This removable deck plate closes the last 310 mm of a track section's floor and anchors the fixed end of a drag chain. Take the middle of the inner edge of this 310 mm opening as datum, with y toward the section's end. The side beams stand 626.4 mm apart. The plate rests on a cross member up to y 38 and on a tie from y 277, with M5 threads at x ±260, y 24 and 295. Weld beads lie within 10 mm of both beams over the last 90 mm. The chain's bracket takes four M5 screws from above, at x 12 and 122, y 65 and 90, and its foot must sit 4 mm above the supports. People in wet boots put 1 kN under a heel; sixty are made a year.

People walk here and the plate must come off, so I make it a screwed-down checker plate in 3.04 mm S235. At sixty a year a turret punch does the outline, the screw holes and the embossing with standard tools.

It measures 624 x 309 mm, which leaves 1.2 mm beside each beam. Notches 12 mm wide and about 95 mm long clear the weld beads. Between its supports it spans 239 mm. If a strip as wide as that carries the heel, the stress is about 160 MPa.

The bracket's screws need threads in thin sheet that can't be reached from below, so four 6.4 mm holes are drilled for M5 clinch nuts. Each sits in a level dimple raised by 1 mm, the same height as the treads. That brings the bracket's foot to 4.04 mm. The treads' centres keep 26 mm away from every hole, so that the screw heads bear on flat metal.

The part in CadQuery (millimetres):

```python
"""Chain hatch."""

import math
import cadquery as cq

BED_L = 7200
SECTION_L = 3600
CLEAR = {4: 4.5, 5: 5.5, 6: 6.6, 8: 9, 10: 11, 12: 14, 16: 17.5}  # clearance holes
SHEET = 3.04
CLINCH = {4: 5.4, 5: 6.4}  # holes for self-clinching nuts
HATCH_L = 310  # the short deck plates that are screwed on once the sections' ends are welded and faced
TREAD_L, TREAD_W, TREAD_H, TREAD_STEP, TREAD_EDGE = 22, 3.5, 1, 20, 20
DIMPLE_D, DIMPLE_ROOM = 14, 26
HATCH_W = 624
HATCH_GAP, NOTCH_W, NOTCH_L = 0.5, 12, 95
HATCH_SCREW_X, HATCH_SCREW_Y = 260, (15, 286)
CHAIN_X = 67
GUIDE_L = 1620
GUIDE_HALF = 103
GUIDE_HOLES = [(-22, y) for y in (-767, 0, 767)]
GUIDE_SCREWS = [(CHAIN_X + side * (GUIDE_HALF + x), GUIDE_L * (k + 0.5) + y) for side in (-1, 1) for k in (0, 1) for x, y in GUIDE_HOLES]
CHAIN_Y = 3310
CHAIN_END_HOLES = [(x, y) for x in (-55, 55) for y in (45, 70)]
DUCT_X = -4
SADDLE_Y = (3700, 6975)
SADDLE_HOLES = [(x, y) for x in (-192, 192) for y in (-30, 30)]
PANEL_Y = 7180
PANEL_X = 5
PANEL_HOLES = [(PANEL_X + x, -28) for x in (-210, 0, 210)]


def about(centres, holes):
    """A hole pattern repeated about each centre."""
    return [(cx + x, cy + y) for cx, cy in centres for x, y in holes]


HATCH_Y = [0, SECTION_L - HATCH_L, SECTION_L, BED_L - HATCH_L]
ANCHOR_SCREWS = about([(CHAIN_X, CHAIN_Y)], CHAIN_END_HOLES)
SADDLE_SCREWS = about([(DUCT_X, y) for y in SADDLE_Y], SADDLE_HOLES)
PANEL_SCREWS = about([(0, PANEL_Y)], PANEL_HOLES)


def deck_nuts(starts, length):
    """The holes for M5 clinch nuts that a deck plate needs to serve at each of these places."""
    return [(x, y - start) for start in starts for x, y in GUIDE_SCREWS + ANCHOR_SCREWS + SADDLE_SCREWS + PANEL_SCREWS if 0 < y - start < length]


def hatch_holes(index):
    return [(x, HATCH_L - y if index % 2 else y) for x in (-HATCH_SCREW_X, HATCH_SCREW_X) for y in HATCH_SCREW_Y]


def tread_places(length, holes, nuts):
    """x, y and angle of the checker plate's treads, which keep clear of its holes."""
    across, rows = int((HATCH_W / 2 - TREAD_EDGE) // TREAD_STEP), int((length - 2 * TREAD_EDGE) // TREAD_STEP) + 1
    first = (length - (rows - 1) * TREAD_STEP) / 2
    grid = [(i * TREAD_STEP, first + j * TREAD_STEP, 45 if j % 2 else 135) for j in range(rows) for i in range(-across, across + 1) if (i + j) % 2 == 0]
    return [p for p in grid if all(math.dist(p[:2], hole) > DIMPLE_ROOM for hole in [*holes, *nuts])]


def checker_plate(outline, length, holes, nuts):
    tread = cq.Workplane("XY").rect(TREAD_L + 2 * TREAD_H, TREAD_W + 2 * TREAD_H).extrude(TREAD_H, taper=45).val()
    treads = [tread.moved(cq.Location((x, y, 0), (0, 0, 1), angle)) for x, y, angle in tread_places(length, holes, nuts)]
    dimples = [cq.Solid.makeCone(DIMPLE_D / 2 + TREAD_H, DIMPLE_D / 2, TREAD_H, pnt=cq.Vector(x, y, 0)) for x, y in nuts]

    # Treads and dimples are hollow below and stand proud above
    pressed = cq.Workplane("XY").newObject(treads + dimples)
    plate = (
        cq.Workplane("XY")
        .placeSketch(outline)
        .extrude(SHEET)
        .cut(pressed)
        .union(pressed.translate((0, 0, SHEET)))
    )
    nut_holes = cq.Workplane("XY").pushPoints(nuts).circle(CLINCH[5] / 2).extrude(SHEET + TREAD_H)
    screw_holes = cq.Workplane("XY").pushPoints(holes).circle(CLEAR[5] / 2).extrude(SHEET)
    return plate.cut(nut_holes).cut(screw_holes)


def hatch_outline(index):
    """A short deck plate, notched at the section's end to clear the flanges' welds."""
    return (
        cq.Sketch()
        .push([(0, HATCH_L / 2)])
        .rect(HATCH_W, HATCH_L - 2 * HATCH_GAP)
        .reset()
        .push([(x, HATCH_L * (index % 2)) for x in (-HATCH_W / 2, HATCH_W / 2)])
        .rect(2 * NOTCH_W, 2 * NOTCH_L, mode="s")
        .reset()
    )


index = 1

result = checker_plate(hatch_outline(index), HATCH_L, hatch_holes(index), deck_nuts([HATCH_Y[index]], HATCH_L))
```
